- Job: close the top of a servo gear motor's gear housing, and take the oil filler.
- Datum: the housing's motor face and the centre line. The flat joint face is 102 mm wide from 8.5 to 47 mm and 89 mm wide from 52 to 164 mm. A gasket lies on it.
- The gear room below opens 58 mm wide from 20 to 156 mm. The bevel wheel stays 12 mm below the joint.
- The housing has M6 threads 37 mm to each side, at 15.5, 58, 108 and 158 mm.
- The motor flange stands up in front of the joint, and its back reaches 8 mm.
- The filler plug is M10 × 1 with 8 mm of thread, on a sealing ring 14 mm in diameter and 1 mm thick.
- Warm air inside lifts the cover with 0.02 N/mm² × 58 × 136 mm = 158 N.
- Oil splash inside, sprayed water outside; 4,000 a year.

This lid carries little load but must stay flat enough to seal, and it needs a threaded filler. Die casting in A380 gives the raised shape and the boss in one shot, and 4,000 a year pay for the die.

The rim is 5.5 mm thick under the eight bolts. The middle rises to 10 mm, and to 7.5 mm near the motor, which stiffens the span over the gear room. It is cored from below to a 3.5 mm wall, so the casting has no thick middle.

A 3.5 mm wall would hold only three or four turns of the filler's thread. A boss hangs into the hollow there and gives 7.5 mm, enough for the 7 mm that the plug reaches past its ring.

The raised part is scalloped back to 11 mm from the axes of six bolts, for a socket. The joint face has 0.6 mm of stock and is milled flat; the outer edge has 2° of draft. Paint protects the outside from the spray.

The model, in CadQuery:

```python
"""Gear cover."""

import cadquery as cq

DRAFT, STOCK = 2, 0.6  # casting's draft and machining stock
RIM_X = 44.5
WIDE_X = 51
WIDE_Y = 52
END_Y = 164
FLANGE = 7.5
COVER_BOLTS = [(x, y) for x in (-37, 37) for y in (15.5, 58, 108, 158)]
COVER, CROWN, PLUG_Y, SCALLOP_X, SCALLOP_R = 5.5, 10, 145, 26, 40
CLEAR = {3: 3.4, 4: 4.5, 5: 5.5, 6: 6.6, 8: 9}


def turned(profile):
    """A round body about Z from its (radius, z) outline."""
    return cq.Workplane("XZ").polyline(profile).close().revolve(360, (0, 0, 0), (0, 1, 0))


def outline(*corners):
    """A sketch from corners (x, y) or (x, y, radius)."""
    points = [c[:2] for c in corners]
    shape = cq.Sketch().polygon([*points, points[0]])
    for x, y, r in (c for c in corners if len(c) == 3):
        shape = shape.reset().vertices(cq.selectors.NearestToPointSelector((x, y, 0))).fillet(r)
    return shape.reset()


def cover_outline():
    right = [(WIDE_X, FLANGE + 1, 2), (WIDE_X, WIDE_Y - 5, 6), (RIM_X, WIDE_Y, 3), (RIM_X, END_Y, 5)]
    return right + [(-x, y, r) for x, y, r in reversed(right)]


def crown(inset, drop):
    """The cover's raised middle: low near the motor, high over the bevel wheel."""
    low, foot = COVER + 2 - drop, COVER - 1 - drop - inset
    side = outline(
        (13 + 3 * inset, foot),
        (END_Y - 0.6 - 2 * inset, foot),
        (END_Y - 2 - 2 * inset, CROWN - drop, 2),
        (71 + inset, CROWN - drop, 10),
        (60 + inset, low, 10),
        (17 + 3 * inset, low, 2),
    )
    end = outline(
        (-29.5 + inset / 2, foot),
        (29.5 - inset / 2, foot),
        (24.5 - inset, CROWN - drop + 0.01, 4),
        (-24.5 + inset, CROWN - drop + 0.01, 4),
    )
    along = cq.Workplane("YZ").workplane(offset=-40).placeSketch(side).extrude(80)
    across = cq.Workplane("XZ").workplane(offset=-200).placeSketch(end).extrude(400)
    return along.intersect(across)


def cast_gear_cover():
    casting = (
        cq.Workplane("XY", origin=(0, 0, -STOCK))
        .placeSketch(outline(*cover_outline()))
        .extrude(COVER + STOCK, taper=DRAFT)
        .faces(">Z")
        .edges()
        .fillet(1.5)
        .union(crown(0, 0))
    )
    scallop = turned([(0, 0), (SCALLOP_R, 0), (SCALLOP_R + 2, 6), (0, 6)])
    for x, y in COVER_BOLTS:  # the crown gives way to the six bolts beyond WIDE_Y
        if y > WIDE_Y:
            casting = casting.cut(scallop.translate((x / abs(x) * (SCALLOP_X + SCALLOP_R), y, COVER)))
    casting = casting.cut(crown(3, 3.5))
    boss = turned([(0, 2.5), (7.5, 2.5), (8, CROWN - 1), (0, CROWN - 1)])
    return casting.union(boss.translate((0, PLUG_Y, 0)))


cover = cast_gear_cover()
cover = cover.cut(cq.Workplane("XY").box(200, 400, 5, centered=(True, True, False)).translate((0, 0, -5)))
cover = cover.cut(cq.Workplane("XY").pushPoints(COVER_BOLTS).circle(CLEAR[6] / 2).extrude(COVER))
cover = cover.cut(cq.Workplane("XY").center(0, PLUG_Y).circle(10 / 2).extrude(CROWN))  # filler, M10 x 1

result = cover
```
